This piece joins the two hip yaw drives of a small running robot to its torso; 600 are needed a year. Heights count from the drives' seating plane. The 106 mm drives stand on top, axes 173 mm apart, each with a 75 mm spigot, 2 mm deep, and eight M4 threads and two 4 mm dowels on an 85 mm circle. Of each drive's dowels one lies straight ahead of its axis and one straight outward, each midway between two threads. Midway, 5 mm up, sits a 40 mm wide waist block with four M6 threads at ±22 mm fore and aft and ±11 mm across, and two 4 mm dowels at ±11 mm across. Below each drive turns a hip bracket with two opposite claws, 20 degrees wide, at radius 32.4 to 37.1 mm, their tops 2.4 mm down. They point sideways at rest and must be stopped at 44 degrees either way against 89 N m. Landings bend the piece with up to 64 N m, and the raised thigh passes close under its lower edge.

Two drives must stay parallel under landing loads, so I make one plate and mill both seats in one set-up. It is 7075, 12 mm thick in the middle and 76 mm wide there. It is weakest across the drives' first screws, where the recesses, screw holes and sunk heads leave about 390 mm³ of section modulus: 64 N m gives 64,000 / 390 = 164 MPa, about a third of the yield strength of 7075-T6. Beyond these screws the drives' cases stiffen it.

Under the drives 7 mm is left, inside a 5 mm high rim. The M4 heads are sunk, with 2.8 mm under them, and the M6 heads too, so nothing stands out below. The lower edge has a 6 mm bevel for the thigh.

The stops are part of the plate: two lugs in each pilot bore, reaching in to radius 32.4 mm. Each spans 180 − 2 × 44 − 20 = 72 degrees. At 89 N m each takes about 1.3 kN, and a 1.7 mm radius eases its root.

The model, in CadQuery:

```python
"""Pelvis. X points to the rear, and Z up from the drives' seating plane."""

import math
import cadquery as cq

HIP_Y = 86.5  # planes of the two slanted hip axes
RANGES = {"hip yaw": (-40, 40)}  # the controller's, from standing straight
CLEAR = {2: 2.2, 2.5: 2.7, 3: 3.4, 4: 4.5, 5: 5.5, 6: 6.6}  # ISO 273
HEAD = {2: 3.8, 2.5: 4.5, 3: 5.5, 4: 7, 5: 8.5, 6: 10}  # ISO 4762
COUNTERBORE = {d: head + 0.5 for d, head in HEAD.items()}
DOWEL_FIT = 0.02  # a locating dowel is tight in one piece and free in the other
CLOCK_PLAY = 0.07  # of a case's dowels in the link: they only clock it, the spigot centres it and the screws hold it


class Drive:
    """One size of joint drive. Its mounting face is z = 0, the output stands toward -z and the cover lies at +z."""

    def __init__(self, name, od, bearing, spigot, mount):
        self.name = name
        self.od = od
        self.bearing = bearing  # crossed rollers: bore, outside, width
        self.spigot = spigot
        self.mount = mount  # thread, count, circle

    small = property(lambda d: d.od < 100)
    seat = property(lambda d: d.od + 0.4)
    mount_holes = property(lambda d: [polar(d.mount[2] / 2, (k + 0.5) * 360 / d.mount[1]) for k in range(d.mount[1])])
    pin = property(lambda d: 3 if d.small else 4)
    case_dowels = property(lambda d: [polar(d.mount[2] / 2, 180 + way * 360 / d.mount[1]) for way in (-1, 1)])  # the case fits one way only


MEDIUM = Drive("Medium", od=106, bearing=(60, 76, 8), spigot=75, mount=(4, 8, 85))
PLATE = {"Large": 9, "Medium": 7, "Small": 4, "Ankle": 4}  # what a drive is bolted to
MOUNT_GRIP = {"Large": 3.5, "Medium": 2.8, "Small": 4, "Ankle": 4}
OVERRUN = 4  # degrees from each end of the range to its stop
CLAW_GAP = 0.4  # between a claw or stop pin and what it runs past
HIP_CLAW_ARC = 20
LUG_ROOT = 1.7
PELVIS_RIM, PELVIS_D, PELVIS_WAIST = 5, 111, 76
PELVIS_BEVEL = 6  # clears the raised thigh
PELVIS_SCREWS = [(x, y) for x in (-22, 22) for y in (-11, 11)]
PELVIS_DOWELS = [(0, -11), (0, 11)]
YAW_TURN = 45


def boss(places, d, z0, z1):
    """A cylinder from z0 to z1 at each place."""
    return cq.Workplane("XY", origin=(0, 0, z0)).pushPoints(places).circle(d / 2).extrude(z1 - z0)


def sector(radii, heights, arc):
    """So many degrees of a ring, centred on X."""
    (r0, r1), (z0, z1) = radii, heights
    return (
        cq.Workplane("XZ")
        .polyline([(r0, z0), (r1, z0), (r1, z1), (r0, z1)])
        .close()
        .revolve(arc, (0, 0, 0), (0, 1, 0))
        .rotate((0, 0, 0), (0, 0, 1), -arc / 2)
    )


def stop_angle(joint):
    return RANGES[joint][1] + OVERRUN


def polar(radius, angle):
    return radius * math.cos(math.radians(angle)), radius * math.sin(math.radians(angle))


def case_seat(d):
    """Pilot bore, screw holes and dowel holes in a plate that a drive's mounting face is bolted to."""
    plate, thread = PLATE[d.name], d.mount[0]
    r = d.spigot / 2
    return (
        cq.Workplane("XZ")
        .polyline([(0, 0), (r + 0.5, 0), (r, -0.5), (r, -plate), (0, -plate)])
        .close()
        .revolve(360, (0, 0, 0), (0, 1, 0))
        .union(boss(d.case_dowels, d.pin + CLOCK_PLAY, 0, -plate))
        .union(boss(d.mount_holes, CLEAR[thread], 0, -plate))
        .union(boss(d.mount_holes, COUNTERBORE[thread], -MOUNT_GRIP[d.name], -plate))
    )


HIP_FLANGE_R = MEDIUM.bearing[0] / 2 + 2
HIP_CLAW = (HIP_FLANGE_R + CLAW_GAP, MEDIUM.spigot / 2 - CLAW_GAP, -2 - CLAW_GAP)  # radii and top: round the yaw drive's output, under its spigot
HIP_LUG_ARC = 180 - 2 * stop_angle("hip yaw") - HIP_CLAW_ARC

seats, low = [(0, -HIP_Y), (0, HIP_Y)], -PLATE["Medium"]

pelvis = (
    cq.Workplane("XY", origin=(0, 0, low))
    .rect(PELVIS_WAIST, 2 * HIP_Y)
    .extrude(PELVIS_RIM - low)
    .union(boss(seats, PELVIS_D, low, PELVIS_RIM))
)
pelvis = pelvis.edges("|Z").filter(lambda e: abs(e.Center().y) < HIP_Y - 10).fillet(14)
pelvis = pelvis.faces("<Z").edges().chamfer(PELVIS_BEVEL)
pelvis = pelvis.cut(boss(seats, MEDIUM.seat, 0, PELVIS_RIM))

for (x, y), side in zip(seats, (-1, 1)):
    pelvis = pelvis.cut(case_seat(MEDIUM).rotate((0, 0, 0), (0, 0, 1), -side * YAW_TURN).translate((x, y, 0)))
    # two lugs in the pilot bore stop the hip bracket's claws
    lug = sector((HIP_CLAW[0], MEDIUM.spigot / 2 + 0.5), (low, HIP_CLAW[2]), HIP_LUG_ARC)
    for turn in (0, 180):
        pelvis = pelvis.union(lug.rotate((0, 0, 0), (0, 0, 1), turn).translate((x, y, 0)))
    pelvis = (
        pelvis.edges("|Z")
        .filter(
            lambda e: abs(math.hypot(e.Center().x - x, e.Center().y - y) - MEDIUM.spigot / 2) < 0.01
            and e.BoundingBox().zmax < HIP_CLAW[2] + 0.01
        )
        .fillet(LUG_ROOT)
    )

pelvis = (
    pelvis
    .cut(boss(PELVIS_SCREWS, CLEAR[6], low, PELVIS_RIM))
    .cut(boss(PELVIS_SCREWS, COUNTERBORE[6], low, low + 6))
    .cut(boss(PELVIS_DOWELS, 4 - DOWEL_FIT, low, PELVIS_RIM))
)

result = pelvis
```
